- Joins a floor robot's side brush to its spindle, and keeps hair off the spindle's end.
- Datum: the spindle's lower end in the lifted position, heights upward.
- Spindle: brass hexagon, 5.5 mm across flats, tapped M3 at its end.
- Brush: hub 20.5 mm across, top face at -2; its hexagonal key, 5.3 mm across flats, fills -2 to 0. An M3 screw through the brush pulls it up.
- Well in the chassis: mouth at +6, roof at +21, sides about 13.5 mm from the axis. Toward the robot's outer edge it is open, over its full width of 27 mm and up to the roof.
- Motion: turns at 200 rpm, and drops 11 mm with the spindle to sweep.
- Torque: 0.05 N m, 0.18 N m at a jam.
- Wet dust and hair; seen by the user. 200,000 a year.

Spindle and brush key meet end to end, so one hexagonal hole can hold both. It is 6 mm deep and 5.46 mm across flats: the upper 4 mm is pressed on the spindle, and the lower 2 mm takes the key. The torque thus passes through the sleeve, and the screw only clamps.

Round this hub stands a cup 25 mm across, which leaves about 1 mm to the well's sides. Its rim is at +20, just below the roof when lifted. Lowered by 11 mm, the rim is at +9, still 3 mm inside the well's mouth, so hair has no straight way from the floor to the spindle's end. On the well's open side, though, the spindle is then bare for 12 mm between rim and roof, and hair flung higher than the rim, 32 mm above the floor, can wind on it or fall into the cup. There the sleeve as drawn fails to keep hair off. A taller cup would strike the roof when lifted, so the chassis must get a fixed collar round the spindle, 10 mm in bore and 14 mm outside, from the well's roof down to +6. With the brush lowered, the collar reaches 3 mm into the cup; with it lifted, the collar ends 2 mm above the hub, whose top is at +4, and stands over 3 mm from the cup's wall. Some hair can still fall into the cup past the collar, so the manual must tell the user to clear it, with the brush down and the robot switched off.

ABS is strong enough for this torque and takes a clean coloured surface. Wall and floor are 1.6 and 2 mm, and both sides of the cup taper, so that it leaves a simple two-part mould without slides.

The model, in FreeCAD:

```python
"""Side brush sleeve, lifted. Heights count from the floor: the spindle's lower end, the brief's datum, is at z = 23."""

import math
import FreeCAD as App
import Part
from FreeCAD import Vector

THIN = 2  # the cup's floor
GRIP = 0.04  # what a pressed pin is larger than its hole
HUB_D = 25
HUB_Z = 21
HUB_TOP = 43
SPINDLE_AF = 5.5


def polar(radius, degrees, about=(0, 0)):
    return about[0] + radius * math.cos(math.radians(degrees)), about[1] + radius * math.sin(math.radians(degrees))


def poly(points):
    return Part.Face(Part.makePolygon(points + points[:1]))


def hexagon(flats, z):
    return poly([Vector(*polar(flats / math.sqrt(3), 60 * k), z) for k in range(6)])


def turned(profile):
    """A profile of (radius, z), revolved about an upright axis."""
    return poly([Vector(0, r, z) for r, z in profile]).revolve(Vector(0, 0, 0), Vector(0, 0, 1), 360)


sleeve = turned([
    (0, HUB_Z),
    (HUB_D / 2 - 0.8, HUB_Z),
    (HUB_D / 2 - 0.25, HUB_Z + 0.6),
    (HUB_D / 2, HUB_TOP),
    (HUB_D / 2 - 1.6, HUB_TOP),
    (HUB_D / 2 - 1.85, HUB_Z + THIN),
    (4.9, HUB_Z + THIN),
    (4.8, HUB_Z + 6),
    (0, HUB_Z + 6),
])
sleeve = sleeve.cut(hexagon(SPINDLE_AF - GRIP, HUB_Z).extrude(Vector(0, 0, 6)))

result = sleeve
Part.show(result)
```
